- Last gear of a toy's track drive; it turns the axle that carries the track wheel.
- Positions are measured inward from the gearbox's outer wall.
- Axle: steel, 4.0 across, stepping down to 3.4 at 4.2. The gear goes on over the thin end.
- Driving pinion: acetal, module 0.5, 10 teeth, profile shift +0.3, from 0.25 to 6.5, centres 16.55. Ratio 5.6.
- Beyond 6.5 a wheel 26.7 across, on the pinion's shaft, overlaps this gear.
- Torque: 0.156 N m at the motor's current limit, both ways, at 75 rpm. Greased.
- Two per toy, 100,000 a year.

With 10 teeth driving at 5.6, this gear has 56 teeth and a profile shift of -0.3 to suit the pinion. I take PA6: it is tough under reversals and runs quietly on acetal.

The tooth force is 0.156 / 0.014 = 11 N. A face 4.6 wide keeps the root under 20 MPa, and the whole gear, 5.2 long, stays 1.1 clear of the overlapping wheel.

Solid, it would shrink unevenly and run out of round. So it is hollowed from the outer side to a 2.2 web, with a rim of about 1.5 under the teeth and a hub about 7.6 across.

The hub grips the axle with a 3.95 bore over 4 mm. Then the bore steps to 3.5 and stops against the axle's shoulder, which places the gear 0.2 from the wall. All of it forms in one mould half, so teeth and bore are true to each other.

On a smooth axle this grip would be too weak for the torque. Moist PA6, at about 1000 MPa, presses on smooth steel with 5.8 MPa. Over the 3.7 behind the lead-in, at a friction of 0.2, that holds 0.11 N m of the 0.156, and creep takes about half of it. So I ask the axle's designer for a straight knurl of 24 ridges, 4.15 over the crests, from the axle's shoulder to 1.2 from the wall. The bore's mouth, 4.55 wide, leads them in. Biting 0.1 deep over 3 mm, at 30 MPa, they carry 24 x 0.1 x 3 x 30 x 2 = 430 N mm, or 0.43 N m. Should the hub stretch and halve the bite, they still carry 0.22.

The model, in CadQuery:

```python
"""Output gear.

Its inner face lies in z = 0, 5.4 from the gearbox's outer wall, and z runs toward that wall.
AXLE_STEP, TRAIN_OUT and OUTPUT_X are measured outward from the toy's middle.
"""

import math
import cadquery as cq

PRESS = 0.05
LEAD = 0.3
AXLE_D = 4.0
NECK_D = 3.4
AXLE_STEP = 43.8
MODULE = 0.5
OUTPUT_TEETH = 56
SHIFT = 0.3
BACKLASH = 0.08
TRAIN_OUT = 48.0
OUTPUT_X = 42.6
OUTPUT_W = TRAIN_OUT - 0.2 - OUTPUT_X
OUTPUT_SEAT = OUTPUT_X + OUTPUT_W - AXLE_STEP


def teeth(module, count, shift, height, turn=0.0):
    """Involute teeth of 20 degrees; the first points along x, turned on by so many pitches."""
    pitch, rise = module * count / 2, math.radians(20)
    base, tip, root = pitch * math.cos(rise), pitch + module * (1 + shift), pitch - module * (1.25 - shift)
    low = max(base, root)

    def involute(angle):
        return math.tan(angle) - angle

    def half(r):
        middle = (math.pi / 2 + 2 * shift * math.tan(rise)) / count - BACKLASH / 4 / pitch
        return middle + involute(rise) - involute(math.acos(min(base / r, 1)))

    def spot(k, r, s):
        angle = 2 * math.pi * (k + turn) / count + s * half(r)
        return r * math.cos(angle), r * math.sin(angle)

    profile = cq.Workplane("XY").moveTo(*spot(0, root, -1))
    for k in range(count):
        if k:
            profile = profile.lineTo(*spot(k, root, -1))
        if root < low:
            profile = profile.lineTo(*spot(k, low, -1))
        profile = (
            profile.threePointArc(spot(k, (low + tip) / 2, -1), spot(k, tip, -1))
            .lineTo(*spot(k, tip, 1))
            .threePointArc(spot(k, (low + tip) / 2, 1), spot(k, low, 1))
        )
        if root < low:
            profile = profile.lineTo(*spot(k, root, 1))
    return profile.close().extrude(height)


rim = MODULE * OUTPUT_TEETH / 2 - 2.3
recess = (
    cq.Workplane("XZ")
    .polyline([(3.9, 2.2), (rim, 2.2), (rim + 0.1, OUTPUT_W), (3.8, OUTPUT_W)])
    .close()
    .revolve(360, (0, 0), (0, 1))
)
hub = cq.Workplane("XY").circle(7.4 / 2).extrude(OUTPUT_W)

gear = teeth(MODULE, OUTPUT_TEETH, -SHIFT, OUTPUT_W - 0.6, 0.5).cut(recess).union(hub)

# the axle's knurl bites into it
gear = (
    gear.faces(">Z")
    .workplane(origin=(0, 0, OUTPUT_W))
    .cboreHole(NECK_D + 0.1, AXLE_D - PRESS, OUTPUT_SEAT)
)

# a lead-in at the bore's mouth
gear = gear.faces(">Z").edges(cq.selectors.RadiusNthSelector(0)).chamfer(LEAD)

result = gear
```
